Halfway down a buoy's welded tube keel, the legs change slope, and one part joins them. From its axis, four upper legs of 60 mm tube land on top at 262 mm radius, at 45° and every 90° on; four lower legs meet it from below at the same spots. The upper ones lean 7°, the lower ones 20°. Four 40 mm braces land on top at 265 mm radius, at 22° and every 90° on; they lean 25°, nearly along the ring. Below hang a sensor's arm, on two M8 screws at x = 300, y = ±18 mm, and three zinc anodes at 90°, 180° and 270°, each on two M8 screws 265 mm out and 50 mm to either side. If the mooring pulls sideways, a leg carries 31 kN. The steel legs stay under water. Twenty are made a year.

Since upper and lower legs meet at the same spots, most of the force passes straight through the plate. The change of slope loads it in its plane: 31 kN x (tan 20.4° - tan 7.0°) is about 8 kN at a leg. The braces, which have no tube under them, also bend it up and down.

A flat ring of 316 takes that and welds to the legs. It is cut by laser, drilled, and tapped and pickled after welding. It measures 640 mm outside and 420 mm inside. The 110 mm band leaves at least 20 mm beside every leg for the weld. As a beam between neighbouring legs, 370 mm apart, it sees 8 x 0.37 / 4 = 0.74 kN m, or about 15 MPa.

A thickness of 12 mm would do for the M8 screws of anodes and arm, which need at least 10 mm of thread without nuts. The open middle saves weight.

For the braces, 12 mm is too thin. In a sideways pull two opposite legs give the ring 2 x 8 = 16 kN. If the upper legs don't help by bending, two braces take 8 kN each, and press or pull on the plate with 8 / tan 25° = 17 kN. Along the line between two legs, a brace stands 86 mm from one and 285 mm from the other: 17 x 0.086 x 0.285 / 0.37 = 1.1 kN m, or about 430 MPa across a band 12 mm thick, where 316 yields at about 200 MPa. The ring is therefore 25 mm thick, which brings this to about 100 MPa. The designer of the upper legs and braces is asked to start them 13 mm higher than on a 12 mm ring.

The model, in FreeCAD:

```python
"""Keel mid ring."""

import FreeCAD as App
import Part
from FreeCAD import Vector

KEEL_RING_T = 25  # the braces, with no tube under them, bend it
KEEL_MID = (640, 420)
ANODE_AT = 265
ANODE_HOLES = 50
PROFILER_SCREWS = [Vector(300, 18, 0), Vector(300, -18, 0)]


def ring_plate(outer, inner, thickness, points, d):
    plate = Part.makeCylinder(outer / 2, thickness)
    bore = Part.makeCylinder(inner / 2, thickness)
    holes = [Part.makeCylinder(d / 2, thickness, point) for point in points]
    return plate.cut([bore] + holes)


ANODE_PLACES = [
    App.Placement(Vector(0, 0, 0), App.Rotation(Vector(0, 0, 1), a))
    * App.Placement(Vector(ANODE_AT, 0, 0), App.Rotation())
    for a in (90, 180, 270)
]
ANODE_SCREWS = [place.multVec(Vector(0, way * ANODE_HOLES, 0)) for place in ANODE_PLACES for way in (1, -1)]

result = ring_plate(*KEEL_MID, KEEL_RING_T, PROFILER_SCREWS + ANODE_SCREWS, 8)
Part.show(result)
```
